Pivot pin between a lever and a link rod in a robot arm.
- Datum: the lever's far face. The lever is 30 thick, with a reamed bore of 19.99.
- The rod turns on a preloaded pair of angular contact bearings, 20 x 42 x 12 each, that lie from 36 to 60. A spacer fills the 6 mm between lever and bearings.
- A round retainer closes each end, with two M4 screws 11 apart. Together they must clamp lever, spacer and inner rings.
- Load: 7.1 kN across the pin, reversing, centred on the bearing pair. The pin is held in the lever only.
- No play is allowed in either seat.
- Two per robot: 1,600 a year.

The pin is a cantilever. The load acts 18 mm from the lever's face, so it bends with 7.1 x 18 = 128 N m. On a 20 mm pin that is 163 MPa, reversing. The edge of the press fit lies at that same section and about doubles the stress for fatigue, to 326 MPa. Plain C45 bears about 300 and quenched and tempered 42CrMo4 about 500, which is why it is 42CrMo4 and not plain steel.

One ground diameter of 20.01 serves both seats. It is 0.02 tight in the lever and about 0.01 in the bearings, so neither has play, and the pin is a plain cylinder without steps that would raise the stress further. It is turned from bar, tapped and then ground.

The length is 59.6 against a stack of 60. Each end stays 0.2 short, so the retainers press on lever and bearing and not on the pin. The M4 threads are 11 deep and end well away from the section that bends most. Both ends are chamfered by 0.5 for pressing in.

The model, in CadQuery:

```python
"""Rod pin."""

import cadquery as cq

GRIP = 0.01
END_GAP = 0.2  # a pin ends short of what its retainer clamps
THREAD_D, THREAD_PITCH, THREAD_DEPTH = 4, 0.7, 11
ROD_BEARING = (20, 42, 12)
CRANK_Y = (-40, -10)
ROD_HALF = 16
RETAINER_PCD = 11

PIN_D = ROD_BEARING[0]
PIN_SEAT = PIN_D + GRIP  # tight in the lever and in both bearings
PIN_GAP = 2 + ROD_HALF - ROD_BEARING[2]  # from a lever's face to the rod's bearings
LEVER_T = CRANK_Y[1] - CRANK_Y[0]
PIN_L = LEVER_T + PIN_GAP + 2 * ROD_BEARING[2]


def tapped(part, face):
    """A pair of blind tapped holes for the retainer, each with its tap drill running on deeper."""
    places = [(RETAINER_PCD / 2, 0), (-RETAINER_PCD / 2, 0)]
    return (
        part.faces(face)
        .workplane(origin=(0, 0, 0))
        .pushPoints(places)
        .hole(THREAD_D - THREAD_PITCH, THREAD_DEPTH + 2 * THREAD_PITCH)
        .pushPoints(places)
        .hole(THREAD_D, THREAD_DEPTH)
    )


def make_rod_pin():
    pin = (
        cq.Workplane("XY", origin=(0, 0, END_GAP))
        .circle(PIN_SEAT / 2)
        .extrude(PIN_L - 2 * END_GAP)
        .edges("%CIRCLE")
        .chamfer(0.5)
    )
    for end in (">Z", "<Z"):
        pin = tapped(pin, end)
    return pin


result = make_rod_pin()
```
